This is the side wall of a wide, shallow drawer in a doll's desk, two per desk and 600 a year. From the desk's front plane, the wall starts at 2 mm, in a rebate of the drawer front, and the case back that stops the drawer is at 48.5 mm. From the centre plane, the fixed guide it rubs along is at 52.5 mm, and the drawer's bottom panel and rear wall are glued to its inner face at 50.7 mm. The opening is 15 mm high. A push at one end of the drawer front presses the wall on its guide with up to 2.5 N, and the room is damp in summer. Pushed home, the drawer front must finish flush.

The wall sets where the drawer stops, so its length matters most: 46.5 mm, from the front's rebate to the case back. Spruce with the grain along that length hardly changes with damp. The case deepens by about 0.2 mm with two points of extra moisture, so the front then stands that little inside.

It is 1.5 mm thick, which leaves 0.3 mm to the guide on each side of the centred drawer. At 14.4 mm high it has 0.6 mm of play in the opening. Three points of extra moisture swell that height by only about 0.12 mm.

The drawer is much wider than it is deep and would bind on bare wood when pushed off centre, so the running faces are waxed and the glue faces left bare. The piece is a plain rectangle, sawn from strip against a stop.

The model, in FreeCAD:

```python
"""Top drawer side. y = 0 is its front end, 2 mm behind the desk's front plane; x = 0 is the middle of its thickness."""

import FreeCAD as App
import Part
from FreeCAD import Vector

DEPTH = 50
BACK_T = 1.5
HOUSING = 1  # depth of every groove and rebate
TOP_TIER_H = 15
HEAD_PLAY = 0.6
INNER_D = DEPTH - BACK_T
THIN_T = 1.5  # pigeonholes and drawer walls
FRONT_T = 3
TOP_DRAWER_H = TOP_TIER_H - HEAD_PLAY
BOX_Y = FRONT_T - HOUSING
BOX_D = INNER_D - BOX_Y
width = THIN_T
depth = BOX_D
height = TOP_DRAWER_H

result = Part.makeBox(width, depth, height, Vector(-width / 2, 0, 0))
Part.show(result)
```
